We need 40,000 small pinions a year for the wheel drives of a robotic mower. Each turns on a fixed 4 mm pin and passes torque from one plastic gear to the next.

- Driven gear: acetal, 64 teeth, module 0.8, 20° pressure angle, profile shift -0.3, 8 mm wide. Its axis is 31.2 mm from the pin.
- Driving gear: acetal, pressed onto the pinion's other end, where it offers 3 mm of length. It sits 1 mm clear of the driven gear.
- Bearings: two oil-filled bronze bushes, 4 × 6 × 6 mm, pressed in.
- Torque: 0.29 N·m rated, 0.57 N·m peak, in both directions, at about 770 rpm.
- Greased, in a closed case.

A centre distance of 31.2 mm at module 0.8 makes 78 teeth in all, so the pinion has 14. That few would be undercut at 20°, so the teeth are shifted out by 0.3 module, which matches the gear's -0.3.

At the peak the teeth carry 0.57 / 0.0056 = 102 N. Steel takes this easily and wears well against acetal.

The same teeth run the full 12 mm: 8 for the driven gear, 1 of gap and 3 as a spline for the driving gear. It needs no key or shoulder, and a straight profile is what a powder press makes best. At 40,000 a year, pressing and sintering saves cutting every tooth.

The bore is 6 H7, 6.000 to 6.012 mm, sized after sintering. The bushes have an r7 outside, 6.015 to 6.027 mm, so the press is 0.003 to 0.027 mm. A bore of 5.98 mm would suit bushes of exactly 6 mm; with these the press would be 0.035 to 0.047 mm and could close them onto the pin. The bushes fill the bore's length end to end. Between bore and tooth root 1.8 mm of steel remains.

The model, in CadQuery:

```python
"""Middle pinion. It bends the driven gear's teeth by 21 MPa at the rated torque, and 42 at the peak."""

import math
import cadquery as cq

PINION_TEETH = 14
SHIFT = 0.3
BACKLASH = 0.12
MODULES = (1.0, 0.8, 0.6)
MIDDLE_BUSH = (6, 6)  # outside diameter, r7, and length
FIRST_GEAR = (-28, -23, -14)
MIDDLE_PINION = (FIRST_GEAR[0] + 2, FIRST_GEAR[2])


def polar(radius, degrees):
    return radius * math.cos(math.radians(degrees)), radius * math.sin(math.radians(degrees))


def gear(module, teeth, z0, z1, thinner=0.0):
    """A 20 degree spur gear. Pinions are shifted out and have a gap on X, wheels are shifted in and have a tooth on X."""
    shift, pressure = SHIFT if teeth == PINION_TEETH else -SHIFT, math.radians(20)
    pitch = module * teeth / 2
    base = pitch * math.cos(pressure)
    tip = pitch + module * (1 + shift) - thinner / 2
    root = pitch - module * (1.25 - shift)
    involute = lambda r: math.tan(a := math.acos(base / r)) - a
    thick = module * (math.pi / 2 + 2 * shift * math.tan(pressure)) - BACKLASH - thinner
    start = max(base, root)
    flank = [
        (r, math.degrees(thick / 2 / pitch + involute(pitch) - involute(r)))
        for r in (start + (tip - start) * f for f in (0, 0.45, 1))
    ]
    step = 360 / teeth
    foot = flank[0][1]
    profile = cq.Workplane("XY", origin=(0, 0, z0)).moveTo(*polar(start, step * 0.5 * (shift > 0) - foot))
    for k in range(teeth):
        middle = step * (k + 0.5 * (shift > 0))
        up = [polar(r, middle - a) for r, a in flank]
        down = [polar(r, middle + a) for r, a in reversed(flank)]
        profile = (
            profile.threePointArc(up[1], up[2])
            .threePointArc(polar(tip, middle), down[0])
            .threePointArc(down[1], down[2])
        )
        if root < base:
            profile = profile.lineTo(*polar(root, middle + foot)).lineTo(*polar(root, middle + step - foot))
        profile = profile.lineTo(*polar(start, middle + step - foot))
    return profile.close().extrude(z1 - z0)


module = MODULES[1]
faces = MIDDLE_PINION
bush = MIDDLE_BUSH

result = (
    gear(module, PINION_TEETH, *faces)
    .faces(">Z")
    .workplane()
    .hole(bush[0])  # 6 H7, sized after sintering; the bushes' r7 makes the press
)
```
